- Shows the ratio, class, burden, voltage and serial number of a current transformer, to be read for as long as it is in service.
- One goes on the front face and one on the back.
- Each sits in a sunk field in a smooth PC-ABS wall: 40.8 x 12.2 mm, 0.35 mm deep, with 0.4 mm corner radii.
- The unit slides along busbars during fitting, so the label must not stand proud or catch.
- Indoor panel air up to 50 °C.
- Stuck on by hand or machine after the electrical test.
- 200,000 a year.

Polyester film keeps its print and size in warm panel air, and at 0.1 mm thick it lies 0.25 mm below the face, where a passing bar can't lift its edge.

The outline is 39.4 x 10.8 mm, which leaves 0.7 mm all round. A label placed slightly askew still lies flat on the field's floor. The corners are rounded to 1.3 mm, since sharp ones peel first.

It is cut from self-adhesive film with a steel-rule die. The outline has no holes or narrow webs, so the waste strips off in one piece.

CAD program (build123d, mm):

```python
"""Label."""

from build123d import *

LABEL_W, LABEL_H, LABEL_R, LABEL_T = 39.4, 10.8, 1.3, 0.1

with BuildPart() as label:
    with BuildSketch():
        RectangleRounded(LABEL_W, LABEL_H, LABEL_R)
    extrude(amount=LABEL_T)

result = label.part
```
